The wide drawers of a painted chest have flat faces, 821 × 198 mm, and we want a raised border round each, with crisp corners like a picture frame. This part is the border's long side. Its outer edge lies level with the face's long edge, and at both ends it meets a short side of the same section, at a right angle.

The flat face sits 4 mm behind the front of the case. The border may stand up to 2 mm in front of the case, no more, or it will catch passing clothes. Fingers and vacuum cleaners will knock it. Two per face and four faces per chest make 16,000 a year.

Corners like a picture frame mean mitres, so this is a strip cut at 45 degrees at both ends: 821 mm along the outer edge and 797 along the inner one.

The section is 12 mm wide and 5 high. On a face set back 4 mm, that brings the border 1 mm in front of the case, inside the 2 mm allowed. Both upper edges are rounded to 3 mm. Knocks and paint are kinder to a round edge than to a sharp one, and the symmetrical section means either edge of the strip can face outward at the mitre saw.

Beech is hard enough for the knocks and moulds cleanly at this size. The strip is run in long lengths, mitred, glued bare to the bare face and then painted with it, because wood glue holds poorly on paint; 12 mm of width gives ample glue area, so it needs no pins.

The part in FreeCAD (millimetres):

```python
"""Wide long bead."""

import FreeCAD as App
import Part
from FreeCAD import Vector

CASE_W = 950
POST_W = 62
WIDE_W = CASE_W - 2 * POST_W
GAP = 2.5
BEAD_W = 12
BEAD_H = 5
BEAD_R = 3


def mitre(bead, x, hand):
    """Cuts off at 45 degrees the end whose long point is at x."""
    outline = Part.makePolygon([
        Vector(x, 0, 0),
        Vector(x, BEAD_W, 0),
        Vector(x - hand * BEAD_W, BEAD_W, 0),
        Vector(x, 0, 0),
    ])
    waste = Part.Face(outline).extrude(Vector(0, 0, BEAD_H))
    return bead.cut(waste)


length = WIDE_W - 2 * GAP

result = Part.makeBox(length, BEAD_W, BEAD_H, Vector(-length / 2, 0, 0))
long_top_edges = [
    e for e in result.Edges
    if e.Length > BEAD_W + 1 and e.CenterOfMass.z > BEAD_H / 2
]
result = result.makeFillet(BEAD_R, long_top_edges)
for hand in (-1, 1):
    result = mitre(result, hand * length / 2, hand)

Part.show(result)
```
